- Insulates the four sides of a plastic coolant reservoir, against condensation and heat gain.
- Origin: centre of the reservoir's floor; x right, y rearwards, z up.
- Reservoir: 184 (x) x 212 (y) x 108 mm high, corners of 12 mm radius. It stands on a foam pad whose underside meets a deck at z = -12.
- On top lies another foam pad, squeezed by two straps to 9 mm. The straps, 12 mm wide at x = -62 and 62, run down front and rear, and are bent to suit the wrap.
- Level tube: two hose tails leave the front at x = 74, z = 54 and 90, with flanges 10 mm across.
- Room: on the right, a sheet edge stands at x = 105.5.
- Coolant down to -15 °C, room up to 32 °C; only 200 W of cooling is available when coldest.
- 1,500 a year; must be removable with the reservoir.

Thickness comes first. The sheet edge on the right leaves 13.5 mm, so I take 12 mm of closed-cell nitrile foam, which does not soak up water. With 0.036 W/mK in the foam and 8 W/m²K at its surface, the surface lies 47 x 0.125 / (0.125 + 0.333) = 13 K below the room. At 32 °C it stays dry up to about 45% humidity; damper air can still wet it. The sides gain about 0.087 m² x 47 / 0.458 = 9 W, small against 200 W.

The wrap is one strip, die cut flat and closed round the reservoir, so there is a single upright seam to glue. This lies in the middle of the left side, clear of the straps and the level tube.

It is 129 mm high, from the deck to the underside of the straps. So it also covers the edges of the pads below and above, where cold would otherwise escape.

Two 12 mm holes in the front pass the hose tails, with 1 mm round their flanges.

CAD program (CadQuery, mm):

```python
"""Tank wrap.

Drawn in the cabinet's coordinates: the origin is on the bench, under the middle
of the cabinet's front. The centre of the reservoir's floor lies at TANK_AT.
"""

import cadquery as cq

DECK = 332  # top of the deck
JACKET = 12
TANK = (184, 212, 108)
TANK_AT = cq.Vector(4, 169, DECK + JACKET)
TANK_R = 12
TANK_TOP, TANK_FRONT = TANK_AT.z + TANK[2], TANK_AT.y - TANK[1] / 2
STRAP_Z = TANK_TOP + 0.75 * JACKET
SIGHT_X = 78
SIGHT_Z = (398, 434)

HEIGHT = STRAP_Z - DECK
base = cq.Workplane("XY", origin=(TANK_AT.x, TANK_AT.y, DECK))

tank = base.rect(TANK[0], TANK[1]).extrude(HEIGHT).edges("|Z").fillet(TANK_R)
slit = base.center(-TANK[0] / 2, 0).rect(TANK[0], 0.2).extrude(HEIGHT)
sight_barbs = (
    cq.Workplane("XZ", origin=(SIGHT_X, TANK_FRONT, 0))
    .pushPoints([(0, z) for z in SIGHT_Z])
    .circle(JACKET / 2)
    .extrude(JACKET + 1, both=True)
)

wrap = (
    base.rect(TANK[0] + 2 * JACKET, TANK[1] + 2 * JACKET)
    .extrude(HEIGHT)
    .edges("|Z")
    .fillet(TANK_R + JACKET)
    .cut(tank)
    .cut(slit)
    .cut(sight_barbs)
)

result = wrap
```
